This piece carries a robot arm's turret between two chassis walls. The datum is the turret's axis at the walls' top edge, x forward. The walls are 4 mm thick with inner faces at y ±48, and have notches 14.4 mm wide and 8 mm deep at x = −53 and 106, and M4 clearance holes 4 mm down at x = −37, −7, 23, 53 and 83. The turret's fixed hub, 40 mm across, reaches 1.8 mm below the datum, with six M4 threads and two projecting 5 mm dowels on a 31 mm circle; an 11 mm shaft sleeve passes through its middle. Round the hub a spacer ring, 47 mm across, ends at the datum; it stands on the deck, and the hub's screws clamp through it. A motor bracket hangs below at x = −43, with screws at y ±26 and 3 mm dowels at ±16. A lid begins at x = −60 and the chassis ends at 123. The arm tips it with up to 116 N m in any direction (the shoulder's 107 N m at peak, and about 100 N of weight 92 mm off the turret's axis) and twists it with 60 N m at peak. Two are built a year.

Screws alone would carry the arm's tipping in shear, so the deck rests on the walls themselves. It is an 8 mm plate of 6061, laser-cut with a 14 mm tenon at each corner. Sideways, 116 N m over 100 mm puts 580 N on each of two tenons, plus about 25 N of weight: 605 / (14 × 4) = 11 MPa. Ten M4 screws into the edges hold it down and tie the walls.

The hub sits in a recess 2 mm deep with 0.4 mm of play, and the dowels alone locate it. At 60 N m each carries 60 / 0.031 = 1.9 kN, or 67 MPa over 5 × 5.8 mm. One hole of each dowel pair is a slot, so their spacing may stray. The recess and all dowel holes are cut in one set-up, which keeps the motor bracket square to the axis.

A pocket 64 mm square and 6 mm deep under the front part saves about 65 g.

The part in CadQuery (millimetres):

```python
"""Turret deck. The origin is on the turret's axis at the deck's underside, 8 mm below the walls' top edge."""

import math
import cadquery as cq

THREAD_PITCH = {2.5: 0.45, 3: 0.5, 4: 0.7, 5: 0.8, 6: 1}
CLEARANCE = {2.5: 2.9, 3: 3.4, 4: 4.5, 5: 5.5, 6: 6.6}
SINK = 2.24  # ISO 10642 head, in diameters
DOWEL, SMALL_DOWEL = (5, 12), (3, 10)  # ISO 2338
DOWEL_FIT = 0.02
DOWEL_SLOT, HUB_PLAY = 1, 0.4  # the second dowel of a pair has a slot, so much longer than wide; the dowels alone locate a hub in its recess
PLATE_T = 4
WALL_Y = 48
DECK_X = (120, 293)
DECK_T = 8
DECK_SCREW_X = range(143, 264, 30)
DECK_TENON = 14
DECK_TENON_X = (DECK_X[0] + DECK_TENON / 2, DECK_X[1] - DECK_TENON / 2)
PILOT = 2
ROLLER = (40, 65, 10)
JOINT_HUB_PCD = 31
JOINT_HOLE = 16
FOOT_X = 39
FOOT_T = 8
FOOT_EAR = (64, 10, 26)
FOOT_DOWEL = 16
TURRET_X = 180


def polar(radius, angle):
    return radius * math.cos(math.radians(angle)), radius * math.sin(math.radians(angle))


def circle_of(pcd, count):
    return [polar(pcd / 2, k * 360 / count) for k in range(count)]


def dowel_pair(body, places, angle, dowel=DOWEL):
    """A round hole and a slot that points at it, so that the dowels' spacing may stray."""
    d = dowel[0] + DOWEL_FIT
    return (
        body.faces(">Z").workplane(origin=(0, 0, 0))
        .pushPoints(places[:1]).hole(d)
        .pushPoints(places[1:]).slot2D(DOWEL_SLOT + d, d, angle).cutThruAll()
    )


WALL_OUT = WALL_Y + PLATE_T
FOOT_SCREW_X = FOOT_X + FOOT_T / 2

deck = (
    cq.Workplane("XY")
    .moveTo(sum(DECK_X) / 2 - TURRET_X, 0)
    .rect(DECK_X[1] - DECK_X[0], 2 * WALL_Y)
    .extrude(DECK_T)
    .pushPoints([(x - TURRET_X, 0) for x in DECK_TENON_X])
    .rect(DECK_TENON, 2 * WALL_OUT)
    .extrude(DECK_T)
)

# Six screws, and two dowels that take the torque, on one circle.
places = circle_of(JOINT_HUB_PCD, 8)
bolts, dowels = places[1:4] + places[5:], places[::4]
deck = dowel_pair(deck, dowels, 0)
deck = (
    deck.faces(">Z").workplane(origin=(0, 0, 0))
    .pushPoints([(0, 0)]).hole(JOINT_HOLE)
    .pushPoints([(0, 0)]).hole(ROLLER[0] + HUB_PLAY, PILOT)
)
deck = (
    deck.faces("<Z").workplane(origin=(0, 0, 0))
    .pushPoints(bolts).cskHole(CLEARANCE[4], SINK * 4, 90)
)

deck = (
    deck.faces(">Z").workplane(origin=(0, 0, 0))
    .pushPoints([(-FOOT_SCREW_X, s * FOOT_EAR[2]) for s in (1, -1)]).hole(4)
)
deck = dowel_pair(deck, [(-FOOT_SCREW_X, s * FOOT_DOWEL) for s in (1, -1)], 90, SMALL_DOWEL)

# Threads; a blind one is drilled two pitches deeper.
screws = [(x - TURRET_X, 0) for x in DECK_SCREW_X]
threads = (
    cq.Workplane("XZ", origin=(0, WALL_Y, DECK_T / 2))
    .pushPoints(screws).circle(4 / 2).extrude(11.5)
    .pushPoints(screws).circle((4 - THREAD_PITCH[4]) / 2).extrude(11.5 + 2 * THREAD_PITCH[4])
)
deck = deck.cut(threads).cut(threads.mirror("XZ"))

# lightening pocket
pocket = (
    cq.Workplane("XY", origin=(70, 0, 0))
    .box(64, 64, DECK_T - 2, centered=(True, True, False))
    .edges("|Z").fillet(8)
)

result = deck.cut(pocket)
```
